Background: the outer side cover of a rolling laser cabinet. The welded frame behind it is open, so that the chiller and the laser can be taken out sideways.

- The frame is 1,000 mm deep and runs from 76 to 902 mm above the ground.
- Four M5 bosses stand 13.5 mm proud of it, 128 and 888 mm from the front and 110 and 830 mm up.
- The chiller stands behind the frame's lower opening, from 126 to 490 mm up and 70 to 930 mm back. It needs at least 500 cm² of free opening on each side.
- Fingers must stay out.
- The cover may stand at most 20 mm off the frame, because of doorways.
- One person takes it off with a hex key.
- Two per cabinet, 120 a year, without press tools.

I make it a shallow tray from 1.5 mm DC01, laser-cut and folded. The face is 968 x 800 mm, and four edges turned back to 15 mm stiffen it. With 1.5 mm of sheet on 13.5 mm bosses, three of those edges just reach the frame, and the lower one hangs 6 mm below it.

The edges stop at bevelled corners, 2 mm each way. They never meet, so no corner has to be welded or ground, and the gap of about 7 mm between them is too narrow for a finger. A large bevel would let one in: at 52 mm, each corner would leave a gap 74 mm long and 13.5 mm high between face and frame, and the frame's opening begins less than 50 mm further in.

Air comes through slots of 30 x 5 mm, too narrow for a finger. There are two fields of 16 columns and 14 rows, both low down beside the chiller. The lowest two rows lie in front of the frame's rail, which leaves 416 slots x 150 mm² = 624 cm² free.

Four 5.5 mm holes on a 760 x 720 mm pattern match the bosses, so four screws release the panel.

The model, in build123d:

```python
"""Side panel. The origin is the middle of its outer face, 508 mm from the frame's front and 470 mm above the ground. y points up, and z toward the frame."""

import math
from collections import namedtuple
from build123d import *

Facing = namedtuple("Facing", "side box top bottom")
Pocket = namedtuple("Pocket", "side box radius top bottom")
Contour = namedtuple("Contour", "side box radius top bottom")
Groove = namedtuple("Groove", "side at d top")
Holes = namedtuple("Holes", "side points d top bottom kind sink", defaults=("through", 0))  # or blind, jigged (blind, by a twist drill), flat, seat (flat and fine-bored), reamed, tapped, tapped through, threaded (a bore)
Sheet = namedtuple("Sheet", "flat thickness bends", defaults=((),))  # bends: (side, line, angle), outermost first
CENTRE = (0, 0)
PITCH = {3: 0.5, 4: 0.7, 5: 0.8, 6: 1, 8: 1.25, 10: 1.5, 12: 1.75, 16: 2, 20: 1, 22: 1.5, 25: 1.5, 25.4: 25.4 / 32, 36: 1.5}
CLEAR = {3: 3.4, 4: 4.5, 5: 5.5, 6: 6.6, 8: 9, 10: 11, 12: 13, 16: 18}
DRILL_POINT, JIG_POINT = 140, 118
TAP_RUN_OUT = 2.5  # pitches drilled beyond a blind thread
GROOVE_WIDTH = 4
GROOVE_DEPTH = 2.4
BEND_K = 0.38


def polar(radius, angle, at=CENTRE):
    return (at[0] + radius * math.cos(math.radians(angle)), at[1] + radius * math.sin(math.radians(angle)))


def square(a, b=None, at=CENTRE):
    return rectangle(at[0] - a / 2, at[0] + a / 2, at[1] - (b or a) / 2, at[1] + (b or a) / 2)


def rectangle(a0, a1, b0, b1):
    return [(a0, b0), (a1, b0), (a1, b1), (a0, b1)]


def mirrored(upper):
    """An outline or a hole pattern from its upper half."""
    return [*upper, *[(a, -b, *radius) for a, b, *radius in reversed(upper)]]


def sleeve(bore, d, low, high):
    return [(bore, low), (d, low), (d, high), (bore, high)]


def allowance(thickness, angle=90):
    """Flat length of a bend whose inside radius is one thickness."""
    return math.radians(abs(angle)) * thickness * (1 + BEND_K)


def flanged(outside, height, thickness):
    """Bend line and blank edge of a square flange whose outer face lies at `outside`."""
    start = outside - 2 * thickness
    return start + allowance(thickness) / 2, start + allowance(thickness) + height - 2 * thickness


SKIN = 1.5
SIDE_SIZE = (968, 800)
SIDE_DEPTH = 15
VENT, VENT_PITCH = (30, 5), (38, 12.5)
SIDE_VENTS = [((0, -282), 16, 14), ((0, -86), 16, 14)]
PANEL_SCREWS = [(y, z) for y in (-380, 380) for z in (-360, 360)]
CUT = Mode.SUBTRACT


def point(side, level, at=CENTRE):
    a, b = at[:2]
    return Vector({"X": (level, a, b), "Y": (a, level, b), "Z": (a, b, level)}[side[-1]])


def sign(side):
    return -1 if side[0] == "-" else 1


def spot(side, level, at=CENTRE, angle=0):
    """A place on a side: z looks out of it, and x lies at `angle` in the side's own two coordinates."""
    return Plane(point(side, level, at), x_dir=point(side, 0, polar(1, angle)), z_dir=point(side, sign(side))).location


def sketch(axis, level, corners, radius=0):
    """A polygon with rounded corners, across an axis. A radius shrinks where its sides are too short for it."""
    places = [point(axis, level, corner) for corner in corners]
    if not any(corner[2] if len(corner) > 2 else radius for corner in corners):
        return Face(Wire.make_polygon(places))
    ways = [((places[k - 1] - p).normalized(), (places[(k + 1) % len(places)] - p).normalized()) for k, p in enumerate(places)]
    halves = [math.radians(back.get_angle(on)) / 2 for back, on in ways]
    wanted = [(corner[2] if len(corner) > 2 else radius) / math.tan(half) for corner, half in zip(corners, halves)]
    turns = []
    for k, (p, (back, on), half) in enumerate(zip(places, ways, halves)):
        if not wanted[k]:
            turns.append([p])
            continue
        run = wanted[k] * min(1, *(0.98 * (places[j] - p).length / (wanted[j] + wanted[k]) for j in (k - 1, (k + 1) % len(places))))
        turns.append([p + back * run, p + (back + on).normalized() * run * (1 / math.cos(half) - math.tan(half)), p + on * run])
    edges = []
    for turn, following in zip(turns, turns[1:] + turns[:1]):
        edges += [Edge.make_three_point_arc(*turn)] if len(turn) > 1 else []
        edges.append(Edge.make_line(turn[-1], following[0]))
    return Face(Wire(edges))


def inset(corners, by, radius=0):
    """An anticlockwise outline moved inward all round."""
    places, moved = [complex(*corner[:2]) for corner in corners], []
    for k, (p, corner) in enumerate(zip(places, corners)):
        before, after = (1j * side / abs(side) for side in (p - places[k - 1], places[(k + 1) % len(places)] - p))
        q = p + by * (before + after) / (1 + (before * after.conjugate()).real)
        moved.append((q.real, q.imag, max((corner[2] if len(corner) > 2 else radius) - by, 2)))
    return moved


def tap_drill(d):
    return round(d - PITCH[d] + 0.01, 1)


def hole_profile(cut):
    """A hole from its mouth down, as a turned profile."""
    depth, cone = abs(cut.top - cut.bottom), 0.5 / math.tan(math.radians((JIG_POINT if cut.kind == "jigged" else DRILL_POINT) / 2))
    mouth = [(0, 0), (cut.sink, 0), (cut.d, (cut.d - cut.sink) / 2)] if cut.sink else [(0, 0), (cut.d, 0)]
    if cut.kind in ("tapped", "reamed"):
        drill, beyond = (tap_drill(cut.d), TAP_RUN_OUT * PITCH[cut.d]) if cut.kind == "tapped" else (cut.d - 0.2, 1)
        return [*mouth, (cut.d, -depth), (drill, -depth), (drill, -depth - beyond), (0, -depth - beyond - cone * drill)]
    return [*mouth, (cut.d, -depth), (0, -depth - (cone * cut.d if cut.kind in ("blind", "jigged") else 0))]


def cutters(cut):
    """What one machined feature takes away."""
    if isinstance(cut, (Facing, Pocket, Contour)):
        outline = sketch(cut.side, cut.top, rectangle(*cut.box), 0 if isinstance(cut, Facing) else cut.radius)
        if isinstance(cut, Contour):
            outline = Face(sketch(cut.side, cut.top, inset(rectangle(*cut.box), -20)).outer_wire(), [outline.outer_wire()])
        return [Solid.extrude(outline, point(cut.side, cut.bottom - cut.top))]
    if isinstance(cut, Holes):
        profile = hole_profile(cut)
    elif isinstance(cut, Groove):
        profile = sleeve(cut.d - GROOVE_WIDTH, cut.d + GROOVE_WIDTH, -GROOVE_DEPTH, 0)
    else:
        depth = abs(cut.top - cut.bottom)
        profile = [(0, 0), *([(cut.d + 2 * cut.lead, 0)] if cut.lead else []), (cut.d, -cut.lead), (cut.d, -depth), (0, -depth)]
    hole = Solid.revolve(Rot(0, 0, 200) * sketch("Y", 0, [(d / 2, level) for d, level in profile]), 360, Axis.Z)
    return [spot(cut.side, cut.top, at) * hole for at in (cut.points if isinstance(cut, Holes) else [cut.at])]


def machine(cuts, tilt=0, swing=0):
    """Takes the machined features off the piece in hand. They may be given on the piece as turned about z by `tilt`, or about y by `swing`."""
    if cuts:
        add([solid for cut in cuts for solid in cutters(cut)], rotation=(0, -swing, -tilt), mode=CUT)


def blank(corners, radius=0, holes=(), windows=()):
    """A flat blank. Holes are (diameter, points), windows are (corners, radius)."""
    inner = [Wire.make_circle(d / 2, Plane((*at, 0))) for d, points in holes for at in points]
    return Face(sketch("Z", 0, corners, radius).outer_wire(), inner + [sketch("Z", 0, *window).outer_wire() for window in windows])


def fold(sheet):
    """Adds a blank, bent at a radius of one thickness."""
    whole, t, bent, far = sheet.flat(), sheet.thickness, [], 3000
    level, raised = [], []
    for wire in whole.inner_wires():
        on_flange = any((wire.start_point() - point(side, line)).dot(point(side, sign(side))) > 0 for side, line, _ in sheet.bends)
        (raised if on_flange else level).append(wire)
    flat = Face(whole.outer_wire(), raised)
    for side, line, angle in sheet.bends:
        frame = Plane(point(side, line), x_dir=point(side, sign(side)), z_dir=(0, 0, 1))
        half = allowance(t, angle) / 2
        zone, leg, flat = ((flat & frame * sketch("Z", 0, rectangle(a, b, -far, far))).face() for a, b in ((-half, half), (half, far), (-far, -half)))
        hinge = Axis(frame.from_local_coords((-half, 0, 2 * t if angle > 0 else -t)), frame.y_dir * (-1 if angle > 0 else 1))
        beyond = [solid for way, solid in bent if way == side] + [Solid.extrude(leg, (0, 0, t))]
        bent = [pair for pair in bent if pair[0] != side] + [(side, solid.translate(frame.x_dir * -2 * half).rotate(hinge, abs(angle))) for solid in beyond]
        span = frame.to_local_coords(zone).bounding_box()
        bent.append((side, Solid.revolve(frame * sketch("X", -half, rectangle(span.min.Y, span.max.Y, 0, t)), abs(angle), hinge)))
    add([Solid.extrude(Face(flat.outer_wire(), level), (0, 0, t)), *[solid for _, solid in bent]], clean=False)


def vents(fields):
    return [(square(*VENT, (a + VENT_PITCH[0] * (i - (columns - 1) / 2), b + VENT_PITCH[1] * (k - (rows - 1) / 2))), 0)
            for (a, b), columns, rows in fields for i in range(columns) for k in range(rows)]


def tray(width, height, depth, thickness, holes, windows, corner=2):
    """A panel with four square flanges and open, bevelled corners."""
    (line_x, x), (line_y, y) = flanged(width / 2, depth, thickness), flanged(height / 2, depth, thickness)
    a, b = width / 2 - 3 * thickness, height / 2 - 3 * thickness
    corners = mirrored([(x, b - corner), (a, b - corner), (a - corner, b), (a - corner, y), (corner - a, y), (corner - a, b), (-a, b - corner), (-x, b - corner)])
    return Sheet(lambda: blank(corners, 0, holes, windows), thickness, [("+X", line_x, 90), ("-X", -line_x, 90), ("+Y", line_y, 90), ("-Y", -line_y, 90)])


SIDE_PANEL_SHEET = tray(*SIDE_SIZE, SIDE_DEPTH, SKIN, [(CLEAR[5], PANEL_SCREWS)], vents(SIDE_VENTS))  # its small corners keep fingers out
sheet = SIDE_PANEL_SHEET
cuts = ()

with BuildPart() as piece:
    fold(sheet)
    machine(cuts)

result = piece.part
```
